Two ball bearings of 15 mm bore and 11 mm width carry a chain drum, and this standing part carries them between the lugs of a yoke. From the chain's middle plane, the bearings lie at −35.5 to −24.5 and at 25 to 36 mm; a spacer joins their inner rings. The lugs, bored 24 mm, reach from 38 to 48 mm on both sides. On the negative side a collar fills the lug and takes a 15 mm end down to −43, with an M6 screw through it. An M5 screw enters the positive lug from the front at 43 mm. The chain pulls with up to 1,700 N at the middle, and a gear at −30 adds 780 N. It must go in from the positive side; 40 a year.

Everything must slide on from one end, so the diameters step up in one direction: 15 mm for both bearings, 21 mm as a shoulder at 36, and 24 mm in the lug. I turn it from C45 and cut both bearing seats in one chucking, so that they share an axis.

The worst bearing carries 850 + 780 = 1,630 N, 13 mm from the middle of its lug. That is at most 21 N m, or about 65 MPa in the 15 mm section, well within plain C45. No hardening is needed, because the inner rings stand still.

The small end stops at −42, 1 mm short of the collar's floor. Its M6 thread, 16 deep, lets the screw draw collar, rings and spacer against the shoulder. A groove 5.4 wide with a 22 mm floor takes the M5 screw's tip, which keeps the axle from sliding and, pressed on the floor, resists turning.

The part in build123d (millimetres):

```python
"""Sprocket axle."""

import math
from build123d import *

TIGHT = 0.01  # bearing seats: k5 and N7 on the ring that turns, g6 on a shaft that stands
PLAY = 0.04  # running and sliding fits, off the shaft
EDGE = 0.5  # lead-in chamfers
PITCH = {4: 0.7, 5: 0.8, 6: 1, 8: 1.25, 10: 1.5, 12: 1.75, 16: 2}
B6202 = (15, 35, 11)
WINDOW_X = 38
YOKE_LUG = 48
YOKE_BORE = 24
DRUM_ENDS = (-35.5, 36)
DEAD_AXLE_END, DEAD_AXLE_GROOVE, DEAD_AXLE_TAP = -42, (22, 5.4), (6, 16)
LOCK_X = (WINDOW_X + YOKE_LUG) / 2


def steps(start, *levels, chamfer=EDGE, inside=False):
    """A turned outline as (diameter, z): each level is a diameter and the z where it ends. Outer corners get a chamfer."""
    points, low, way = [], start, -1 if inside else 1
    for k, (d, high) in enumerate(levels):
        rises = [way * (d - levels[j][0]) if 0 <= j < len(levels) else math.inf for j in (k - 1, k + 1)]
        a, b = (chamfer if rise > 2.5 * chamfer and high - low > 2.5 * chamfer else 0 for rise in rises)
        points += [(d - way * 2 * a, low)] * bool(a) + [(d, low + a), (d, high - b)] + [(d - way * 2 * b, high)] * bool(b)
        low = high
    return points


def half_section(outside, inside=None):
    """Half the section of a turned piece, to be revolved about z."""
    inside = inside or [(0, outside[0][1]), (0, outside[-1][1])]
    with BuildSketch(Plane.XZ, mode=Mode.PRIVATE) as section:
        Polygon(*[(d / 2, z) for d, z in outside + inside[::-1]], align=None)
    return section.sketch


def groove(d, start, width, inside=False):
    """The section of a groove with a floor of diameter d."""
    far = [(0 if inside else d + 40, z) for z in (start, start + width)]
    floor = [(d, start), (d, start + width)]
    return half_section(floor, far) if inside else half_section(far, floor)


def tap_drill(m, pitch=None):
    return round(m - (pitch or PITCH[m]) + 0.01, 1)


def drill_depth(m, depth):
    return round(depth + 3 * PITCH[m], 1)


def sink(place, d, depth, above=0.0):
    """Cuts a round hole down from a plane, starting a little above it if asked."""
    with Locations(place):
        with Locations((0, 0, above)):
            Cylinder(d / 2, depth + above, align=(Align.CENTER, Align.CENTER, Align.MAX), mode=Mode.SUBTRACT)


def tapped(place, m, depth):
    """Cuts a blind thread and its drilled hole down from a plane."""
    sink(place, m, depth)
    sink(place, tap_drill(m), drill_depth(m, depth))


def facing(origin, normal):
    return Plane(origin, z_dir=normal)


DEAD_AXLE_OUTSIDE = steps(DEAD_AXLE_END, (B6202[0] - TIGHT, DRUM_ENDS[1]), (21, WINDOW_X), (YOKE_BORE - PLAY, YOKE_LUG))
DEAD_AXLE_LOCK = (DEAD_AXLE_GROOVE[0], LOCK_X - DEAD_AXLE_GROOVE[1] / 2, DEAD_AXLE_GROOVE[1])

with BuildPart() as axle:
    revolve(half_section(DEAD_AXLE_OUTSIDE), Axis.Z)
    revolve(groove(*DEAD_AXLE_LOCK), Axis.Z, mode=Mode.SUBTRACT)
    tapped(facing((0, 0, DEAD_AXLE_END), (0, 0, -1)), *DEAD_AXLE_TAP)

result = axle.part
```
